At each end of its stroke an air piston needs something soft to land on. This ring does that, and travels with the piston.

Measured from the piston's end face: a hub stands out with a neck of 8 mm diameter for 0.7 mm, then a bead of 9 mm up to 1.2 mm. At the end of stroke the cap's flat face, 14.5 mm in diameter, is 2 mm away. The bore round it all is 16 mm.

Each landing brings 0.15 J, with up to 10 bar behind the piston. The hub must never touch the cap. When the valve reverses, air arrives round the rim and must push on the whole piston at once. The ring is fitted by hand, without glue, and works from -5 to 60 °C in greased air. Two per cylinder make 4,000 a year.

An elastic ring with a snap lip is awkward to turn, and 4,000 a year justify a small mould. It is injection moulded in polyurethane (TPU) of 92 Shore A.

The ring is 14.5 mm outside, like the cap's face, and 2 mm thick to fill the gap. I estimate that 0.15 J at 10 bar squeezes it by 0.65 mm with about 1 kN, to be tested. That leaves 1.35 mm over a hub of 1.2 mm.

A lip 0.6 mm thick with an 8 mm bore snaps over the 9 mm bead into the 0.7 mm neck. Beyond the lip the bore is 9.6 mm, clear of the bead.

Three grooves, 1.4 mm wide and 0.9 mm deep, cross the landing face. Without them a sealed ring would leave the air only the 36 mm² outside it, about 22 N at 6 bar. The back is flat, so the mould parts there.

The model, in FreeCAD:

```python
"""Cushion."""

import FreeCAD as App
import Part
from FreeCAD import Vector

CUSHION_T, CUSHION_D, CUSHION_BORE, CUSHION_LIP = 2, 14.5, 9.6, 0.6  # 92 Shore A: 0.15 J at 10 bar squeeze it 0.65, with 1 kN
VENTS, VENT_W, VENT_H = 3, 1.4, 0.9  # grooves that let the air onto the whole piston while the cushion lies on its cap
HUB_D = 8

cushion = Part.makeCylinder(CUSHION_D / 2, CUSHION_T)
cushion = cushion.cut(Part.makeCylinder(HUB_D / 2, CUSHION_T))
cushion = cushion.cut(Part.makeCylinder(CUSHION_BORE / 2, CUSHION_T - CUSHION_LIP, Vector(0, 0, CUSHION_LIP)))

vent = Part.makeBox(CUSHION_D / 2, VENT_W, VENT_H, Vector(CUSHION_D / 4, -VENT_W / 2, CUSHION_T - VENT_H))
for i in range(VENTS):
    cushion = cushion.cut(vent.rotated(Vector(0, 0, 0), Vector(0, 0, 1), i * 360 / VENTS))

result = cushion.removeSplitter()
Part.show(result)
```
